- Shin of a small walking robot, between a driven knee and a free ankle. One is needed per leg, 40 a year.
- Datum, mm: knee axis; x toward the ankle, z outboard from the foot's middle.
- Knee pulley: 25 wide face at z = −9, with two pockets 4.8 x 16.8 x 4.5, long across the shin, at x = ±6. M3 threads at y = ±7.75.
- Ankle at x = 200: 5 mm steel pin, 28 long. The foot's lug is 15 across and 17.0 wide at the pin. Its bar runs fore and aft, 7 below the pin, in rubber sleeves 15 across that swing into the fork. Its stop teeth are 21.6 wide, 4.8 to 7.5 from the pin, 40° long, and point down; the swing ends at 60° each way.
- A rubber band, 1.2 wide, pulls the foot level from an M2.5 cross screw at x = 175.
- Two 0.5 mm stiffening skins lie flush in the side faces, x = 15.5 to 158, 21.4 wide tapering to 12.
- Knee torque 2.5 N m; at the foot, 18 N up and 11 N sideways.

The shin needs a keyed face at one end and a fork in line with it at the other. I print it flat in PA12 powder, mill the keys and ream both cheeks together.

Between the ends runs a blade 10 mm thick, tapering from 25 to 15 mm wide. The side force bends it by 11 N x 185 mm = 2.0 N m where the skins begin, under 7 MPa with their beds cut. Strength is ample, so stiffness is left to the skins, which lie in beds 0.5 mm deep with 0.2 mm of play round them.

The fork's gap is 17.6 mm, 0.3 mm more than the lug on each side, between cheeks 5.2 mm thick. Recesses in the cheeks meet the foot's teeth at 60°. The holes are 4.95 mm, tight on the pin, so the foot turns and the pin doesn't. A slot above the fork lets the band hang on its screw and swing clear.

The part in build123d (millimetres):

```python
"""Lower leg."""

import math
from build123d import *

LINK = 200  # hip to knee, and knee to ankle
UPPER_OUT = 28  # motor face of the upper leg, outboard of the axis on which the hip swings the leg sideways
LOWER_OUT = 60  # middle plane of the lower leg and the foot
SEAT_TIGHT = 0.04  # interference of rings, dowels and keys in and on plastic
FACE_Z = 23
FACE_SCREWS = 15.5  # two M3 on washers, at 0.25 N m in the hips and 0.17 N m at the knee: under 15 MPa on the plastic
HUB_D = 25
KEY_AT = 6
KEY_W = 4.8
KEY_L = 16.8
KEY_H = 4
KEY_EDGE, KEY_TIP = 1, 0.5  # radius at their root, for which the pocket's mouth is chamfered; chamfer at their tip
CLEAR_25 = 2.8
CLEAR_3 = 3.4
BLADE_T, BLADE_EDGE_R, SHIN_W = 10, 1.3, 15
HEAD_SLOPE, HEAD_SLOPE_AT, HEAD_BLEND_R, HEAD_STRAIGHT = 20, 12, 17, 10
SKIN_T, SKIN_FROM, SKIN_TO, SKIN_INSET, SKIN_R, SKIN_PLAY = 0.5, 15.5, 158, 1.6, 1, 0.2  # skins bonded flush into both faces of the blade raise its side stiffness from 1.3 to 8 N/mm
FORK_FROM, FORK_R, FORK_FLARE, FORK_W, FORK_GAP, FORK_ROOF = 162, 20, 30, 28, 17.6, 183
TAPER_TO = FORK_FROM - 2
SHIN_FACE = UPPER_OUT + FACE_Z - LOWER_OUT
KNEE_SEAT, KNEE_BORE_D = 5.7, 6.5
PIN_HOLE_TIGHT = 4.95
ANCHOR_AT = 175
ANKLE_SWING = 60  # each way from square to the lower leg; the sleeves stay 1 mm clear of the anchor screw
STOP_R, STOP_HALF_ANGLE, STOP_W = 4.8, 20, 21.6  # a tooth on each side of the foot's lug ends the swing in a recess of the cheek
BAND_T = 1
BAND_W = 1.2
HORN_D = 2.5
FOOT_LUG_D = 15
FOOT_PLAY = 0.3
UP = (Align.CENTER, Align.CENTER, Align.MIN)
OUTPUT = [(0, 0)]


def polar(r, angle, about=(0, 0)):
    return about[0] + r * math.cos(math.radians(angle)), about[1] + r * math.sin(math.radians(angle))


FACE_HOLES = [(0, side * FACE_SCREWS / 2) for side in (1, -1)]


def peg(places, d, z0, z1, mode=Mode.ADD, on=Plane.XY):
    with Locations(*[on.location * Pos(x, y, min(z0, z1)) for x, y in places]):
        Cylinder(d / 2, abs(z1 - z0), align=UP, mode=mode)


def bore(places, d, z0, z1, on=Plane.XY):
    peg(places, d, z0, z1, Mode.SUBTRACT, on)


def keys(on):
    """The two keys that enter an output pulley."""
    with BuildPart() as key:
        for more, height in ((2 * KEY_EDGE + 0.1, 1), (SEAT_TIGHT, -KEY_H)):  # its root lies in the link
            with BuildSketch():
                SlotOverall(KEY_L + more, KEY_W + more, rotation=90)
            extrude(amount=height)
        fillet(key.faces().filter_by(Plane.XY).sort_by(Axis.Z)[1].inner_wires()[0].edges(), KEY_EDGE)
        chamfer(key.edges().group_by(Axis.Z)[0], KEY_TIP)
    with Locations(*[on.location * Pos(side * KEY_AT, 0) for side in (1, -1)]):
        add(key.part)


def hull(circles):
    """The outline that a band takes round circles (x, y, r), given anticlockwise."""
    with BuildSketch() as sketch:
        make_face(loop_wire(circles, 0).edges())
    return sketch.sketch


def runs(wheels):
    """The heading of the run that leaves each wheel."""
    out = []
    for (x0, y0, r0), (x1, y1, r1) in zip(wheels, wheels[1:] + wheels[:1]):
        out.append(math.degrees(math.atan2(y1 - y0, x1 - x0) - math.asin((r1 - r0) / math.hypot(x1 - x0, y1 - y0))))
    return out


def wraps(wheels):
    """For each wheel, a circle that rounds a corner: the heading at which the outline arrives, and the angle that it turns through."""
    ways = runs(wheels)
    return [(a, (b - a) % 360 if w[2] > 0 else -((a - b) % 360)) for w, a, b in zip(wheels, ways[-1:] + ways[:-1], ways)]


def on_wheel(wheel, heading, out=0.0):
    return polar(wheel[2] + out, heading - 90, wheel[:2])


def loop_wire(wheels, out):
    arcs = [Edge.make_three_point_arc(*(on_wheel(w, a + turn * f, out) for f in (0, 0.5, 1))) for w, (a, turn) in zip(wheels, wraps(wheels))]
    return Wire([e for a, b in zip(arcs, arcs[1:] + arcs[:1]) for e in (a, Edge.make_line(a @ 1, b @ 0))])


SHIN = Plane((0, 0, SHIN_FACE))


def rim(part, high):
    """The edges round the upright walls of a part, at the heights that pass the test."""
    walls = [e for f in part.faces() if abs(f.normal_at().Z) < 0.01 for e in f.edges()]
    return [e for e in walls if abs(e.tangent_at(0.5).Z) < 0.9 and high(e.bounding_box().max.Z)]


def skin_corners(more=0):
    """The circles that round a skin's four corners, anticlockwise."""
    taper = (HUB_D - SHIN_W) / 2 / (TAPER_TO - HEAD_STRAIGHT)
    ends = [(x, HUB_D / 2 - (x - HEAD_STRAIGHT) * taper - SKIN_INSET - SKIN_R) for x in (SKIN_FROM + SKIN_R, SKIN_TO - SKIN_R)]
    return [(x, side * y, SKIN_R + more) for side in (-1, 1) for x, y in ends[::-side]]


SKIN_BEDS = [BLADE_T / 2 - SKIN_T, -BLADE_T / 2]


def sector(r, half_angle, way):
    """What lies outside r, to an angle each side of a way."""
    with BuildSketch() as sketch:
        Polygon((0, 0), *(polar(FOOT_LUG_D, way + k * half_angle) for k in (-1, 0, 1)), align=None)
        Circle(r, mode=Mode.SUBTRACT)
    return sketch.sketch


half, fork, flare = BLADE_T / 2, FORK_W / 2, math.radians(FORK_FLARE)
blend = FORK_R * math.tan(flare / 2)
flare_from = FORK_FROM + blend
flare_to = flare_from + (fork - half) / math.tan(flare)
head = half - (HEAD_SLOPE_AT + HUB_D) * math.tan(math.radians(HEAD_SLOPE))
with BuildPart() as leg:
    with BuildSketch() as outline:
        with BuildLine():
            Polyline((0, HUB_D / 2), (HEAD_STRAIGHT, HUB_D / 2), (TAPER_TO, SHIN_W / 2), (LINK, SHIN_W / 2))
            mirror(about=Plane.XZ)
            ThreePointArc((LINK, SHIN_W / 2), (LINK + SHIN_W / 2, 0), (LINK, -SHIN_W / 2))
            ThreePointArc((0, HUB_D / 2), (-HUB_D / 2, 0), (0, -HUB_D / 2))
        make_face()
        fillet(outline.vertices().filter_by(lambda v: 1 < v.X < FORK_FROM), 100)
    extrude(amount=fork + 1, both=True)
    with BuildSketch(Plane.XZ) as side:
        flank = [(-HUB_D, half), (flare_from, half), (flare_to, fork), (LINK + SHIN_W, fork)]
        Polygon(*[(x, -z) for x, z in flank], *flank[::-1], align=None)
        fillet(side.vertices().filter_by(lambda v: FORK_FROM < v.X < LINK), FORK_R)
    extrude(amount=HUB_D, both=True, mode=Mode.INTERSECT)
    fillet(rim(leg, lambda z: z < 0), BLADE_EDGE_R)
    peg(OUTPUT, HUB_D, SHIN_FACE, 0)
    with BuildSketch(Plane.XZ) as slope:  # the head falls away behind the knee
        Polygon((-HUB_D, head), (HEAD_SLOPE_AT, half), (2 * HUB_D, half), (2 * HUB_D, fork), (-HUB_D, fork), align=None)
        fillet(slope.vertices().sort_by_distance((HEAD_SLOPE_AT, half))[0], HEAD_BLEND_R)
    extrude(amount=HUB_D, both=True, mode=Mode.SUBTRACT)
    fillet(rim(leg, lambda z: z > -half / 2), BLADE_EDGE_R)
    with BuildSketch(Plane.XZ):  # fork
        with Locations((FORK_ROOF + FORK_W, 0)):
            RectangleRounded(2 * FORK_W, FORK_GAP, 2)
    extrude(amount=SHIN_W, both=True, mode=Mode.SUBTRACT)
    fillet([e for e in leg.edges(Select.LAST) if abs(e.center().Y) > SHIN_W / 2 - 0.01 or e.center().X > LINK + 1 if abs(e.center().Z) < FORK_GAP / 2 + 0.01 and e.center().X > FORK_ROOF - 0.01], 1)
    extrude(Pos(LINK, 0) * sector(STOP_R - FOOT_PLAY, ANKLE_SWING + STOP_HALF_ANGLE, 0), amount=STOP_W / 2 + 2 * FOOT_PLAY, both=True, mode=Mode.SUBTRACT)  # the ankle's stops
    for z in SKIN_BEDS:
        extrude(Pos(0, 0, z) * hull(skin_corners(SKIN_PLAY)), amount=SKIN_T, dir=(0, 0, 1), mode=Mode.SUBTRACT)
    keys(SHIN)
    bore(FACE_HOLES, CLEAR_3, 0, KNEE_SEAT, SHIN)
    bore(FACE_HOLES, KNEE_BORE_D, KNEE_SEAT, FORK_W, SHIN)
    bore([(LINK, 0)], PIN_HOLE_TIGHT, -fork, fork)
    bore([(ANCHOR_AT, 0)], CLEAR_25, -SHIN_W, SHIN_W, Plane.XZ)
    with BuildSketch(Plane.XZ):  # slot in which the band hangs on the screw
        SlotCenterPoint((FORK_ROOF, 0), (ANCHOR_AT, 0), HORN_D + 2 * BAND_T + 1)
    extrude(amount=BAND_W, both=True, mode=Mode.SUBTRACT)
    with BuildSketch():  # it opens toward the fork, so that the band swings clear
        Polygon((ANCHOR_AT, -BAND_W), (FORK_ROOF + 1, -3 * BAND_W), (FORK_ROOF + 1, 3 * BAND_W), (ANCHOR_AT, BAND_W), align=None)
    extrude(amount=HORN_D / 2 + BAND_T + 0.5, both=True, mode=Mode.SUBTRACT)

result = leg.part
```
